Design the holder for a drive wheel's inner bearing on a soccer robot. Datum: the outer face of the 2 mm side wall, on the wheel axis.

The bearing is 28 mm outside and 8 wide, and sits from 9 to 17 out from the wall. A separate ring, 27.98 mm outside, fills the space from the wall to the bearing, backs its outer ring, and is itself centred on the gearbox. Your piece takes its centre from that ring. Four M4 cap screws on a 38 mm circle, at 45°, come from outside, pass through your piece and the wall, and hold the gearmotor.

The wheel turns around all this. Its rim is 74 mm inside, and its spokes begin at 25. Its boss is 17 mm across up to 20 out, and widens to 26 at 23. The bearing carries up to 160 N. Twelve a year.

One straight 28 mm bore does two jobs: it fits over the centring ring and seats the bearing. Nothing then needs aligning by hand. The bore is held to K7, 27.985 to 28.006 mm: the bearing sits snugly, and the 27.98 mm ring still enters. Bore and outside are turned in one chucking from aluminium 6061 bar; the screw holes are drilled in a jig.

The bore ends at 17 in a lip of 24 mm inside diameter. It stops the bearing from moving outward and still clears the 17 mm boss. The lip is 2 mm thick, which makes the housing 19 long. The M4 heads add 4 and end at 23, 2 short of the spokes.

The outside is 50 mm. The 4.5 mm screw holes then have 2.75 mm of metal toward the bearing and 3.75 outside. The 160 N is little for such a ring; the screws set its size. A 0.5 mm chamfer at the bore's mouth leads the ring and the bearing in.

CAD program (build123d, mm):

```python
"""Bearing housing."""

from functools import cache
from math import cos, radians, sin, tan
from build123d import *

DOWN = (0, 0, -1)
AFT = (1, 0, 0)
RIGHT = (0, 1, 0)
SHEET = 2
CLEAR = {3: 3.4, 4: 4.5, 5: 5.5, 6: 6.6}
LEAD_IN = 0.5
WALL_Y = 122
WALL_OUT = WALL_Y + SHEET
MOTOR_PCD = 38
PILOT_L = 4
INNER_BEARING = (12, 28, 8)
COLLAR_L = 6.5
AXLE_Y = WALL_Y + PILOT_L + 0.5
INNER_BEARING_Y = AXLE_Y + COLLAR_L
HUB_Y = INNER_BEARING_Y + INNER_BEARING[2]
HOUSING_D, HOUSING_L = 50, 19


def outline(points, plane=Plane.XY):
    """A face through the points. A third number rounds that corner, or chamfers it if it is negative."""
    corners = []
    for k, point in enumerate(points):
        before, here, after = (Vector(*points[(k + i) % len(points)][:2]) for i in (-1, 0, 1))
        size = point[2] if len(point) > 2 else 0
        a, b = (before - here).normalized(), (after - here).normalized()
        half = radians(a.get_angle(b)) / 2
        reach = size / tan(half) if size > 0 else -size
        crown = here + (a + b).normalized() * (size / sin(half) - size) if size > 0 else None
        corners.append((here + a * reach, crown, here + b * reach))
    edges = []
    for (start, crown, end), following in zip(corners, corners[1:] + corners[:1]):
        if crown is not None:
            edges.append(Edge.make_three_point_arc(start, crown, end))
        elif (end - start).length > 1e-6:
            edges.append(Edge.make_line(start, end))
        if (following[0] - end).length > 1e-6:
            edges.append(Edge.make_line(end, following[0]))
    return Face(Wire(edges)).moved(Location(plane))


def profile(*points):
    """A half section (radius, z) to revolve about Z."""
    return outline(points, Plane.XZ)


def facing(way, *points):
    """Places at the points, with their Z along the way."""
    return [Location(Plane(p, x_dir=RIGHT if way[0] else AFT, z_dir=way)) for p in points]


def circle(d, count, start=0):
    return [(d / 2 * cos(radians(start + 360 * k / count)), d / 2 * sin(radians(start + 360 * k / count))) for k in range(count)]


def holes(d, depth, way, points):
    """Holes in a face that looks along the way."""
    with Locations(*facing(way, *points)):
        Hole(d / 2, depth)


@cache
def make_bearing_housing():
    seat, lip = INNER_BEARING[1] / 2, HUB_Y - WALL_OUT
    with BuildPart() as housing:
        revolve(profile((seat, 0, -LEAD_IN), (HOUSING_D / 2, 0, -LEAD_IN), (HOUSING_D / 2, HOUSING_L, -1), (seat - 2, HOUSING_L, -LEAD_IN), (seat - 2, lip), (seat, lip)), Axis.Z)
        holes(CLEAR[4], HOUSING_L, DOWN, circle(MOTOR_PCD, 4, 45))
    return housing.part


result = make_bearing_housing()
```
